We need the body of a vacuum window, 400 a year. Heights run up from its sealing face.

- **Port side, KF50:** 75 mm across, rim 3 mm, back rising inward at 15°. Recess 52.2 mm across, 2.5 mm deep. Above the back, stay within 57 mm diameter and 20 mm height.
- **Window mount:** a thin metal sleeve comes down from above and must be joined to you, leak-tight, from the vacuum side. Its foot has a 36 mm bore, a 0.4 mm wall and a face at 30° to the flat, lowest edge at 5.07 mm. Higher up it is 45 mm across, and it ends level with the glass at 12.5 mm. Guard both from knocks, with at least 0.5 mm of air round them.
- **Loads:** 106 N down on the foot, 1 bar of air from above, -100 to 200 °C. The sleeve grows only 5 ppm/K and must not be torn at its foot.

Our lathe can't groove an end face.

The body must be stiff at the clamp and soft where the sleeve is welded on. Stainless 304 welds cleanly and suits vacuum, but grows 17 ppm/K. By 200 °C it outgrows the foot by 12 ppm/K × 18.2 mm × 180 K = 0.039 mm in radius.

So the foot stands on a lip 0.6 mm thick, freed by a groove 2 mm deep and 37.2 to 45 mm across. Under the groove, 0.8 mm of web remains above the recess. Lip and web bend with the sleeve. The foot's load and the air put about 45 MPa into the web, taken as a cantilever. A 30° cone on the lip centres the foot.

The collar, 50.8 mm outside and 46.8 mm inside, clears the sleeve by 0.9 mm and rises to 16 mm, 3.5 mm above the glass.

It is turned from bar, sealing side last so that no jaw marks it. The groove is milled, hence its 3.9 mm width and 0.8 mm floor radii.

The part in CadQuery (millimetres):

```python
"""Flange."""

from math import radians, tan
import cadquery as cq

FLANGE_D = 75
RIM_T = 3
CLAMP_ANGLE = 15
RECESS_D, RECESS_DEPTH = 52.2, 2.5  # takes the KF50 centring ring
HEIGHT = 16
COLLAR_D, COLLAR_BORE = 50.8, 46.8
APERTURE = 36
ROOT_R = 0.5
EDGE_BREAK = 0.2
CORNER_R = 0.2  # inside corners of the bores
MOUTH_R = 0.4  # lower edge of the aperture
LIP_T = 0.6
LIP_H = 2  # puts the seam up in the aperture instead of at its lower edge
GROOVE_D, GROOVE_R = 45, 0.8
WEB_T = 0.8  # between groove and recess
SCARF_ANGLE = 30  # lip and sleeve meet over the whole wall on a cone, which centres them
WALL = 0.4
ROOT_Z = RIM_T + (FLANGE_D - COLLAR_D) / 2 * tan(radians(CLAMP_ANGLE))
FLOOR_Z = RECESS_DEPTH + WEB_T
LIP_Z = FLOOR_Z + LIP_H
LIP_D = APERTURE + 2 * LIP_T
NECK_D = APERTURE + 2 * WALL


def circles(body, *places):
    """The round edges at each (diameter, height)."""
    return body.edges("%CIRCLE").filter(
        lambda edge: any(abs(2 * edge.radius() - d) < 0.001 and abs(edge.Center().z - z) < 0.001
                         for d, z in places))


flange = (
    cq.Workplane("XZ")
    .polyline([
        (APERTURE / 2, RECESS_DEPTH), (RECESS_D / 2, RECESS_DEPTH), (RECESS_D / 2, 0),
        (FLANGE_D / 2, 0), (FLANGE_D / 2, RIM_T), (COLLAR_D / 2, ROOT_Z),
        (COLLAR_D / 2, HEIGHT), (COLLAR_BORE / 2, HEIGHT), (COLLAR_BORE / 2, LIP_Z),
        (GROOVE_D / 2, LIP_Z), (GROOVE_D / 2, FLOOR_Z), (LIP_D / 2, FLOOR_Z),
        (LIP_D / 2, LIP_Z), (NECK_D / 2, LIP_Z),
        (APERTURE / 2, LIP_Z - WALL * tan(radians(SCARF_ANGLE))),
    ])
    .close()
    .revolve(360, (0, 0), (0, 1))
)
flange = circles(flange, (LIP_D, FLOOR_Z), (GROOVE_D, FLOOR_Z)).fillet(GROOVE_R)
flange = circles(flange, (APERTURE, RECESS_DEPTH)).fillet(MOUTH_R)
flange = circles(flange, (COLLAR_D, ROOT_Z)).fillet(ROOT_R)
flange = circles(flange, (RECESS_D, RECESS_DEPTH), (COLLAR_BORE, LIP_Z)).fillet(CORNER_R)
flange = circles(flange, (FLANGE_D, RIM_T), (COLLAR_D, HEIGHT), (COLLAR_BORE, HEIGHT)).fillet(EDGE_BREAK)
flange = circles(flange, (FLANGE_D, 0), (RECESS_D, 0)).chamfer(EDGE_BREAK)

result = flange
```
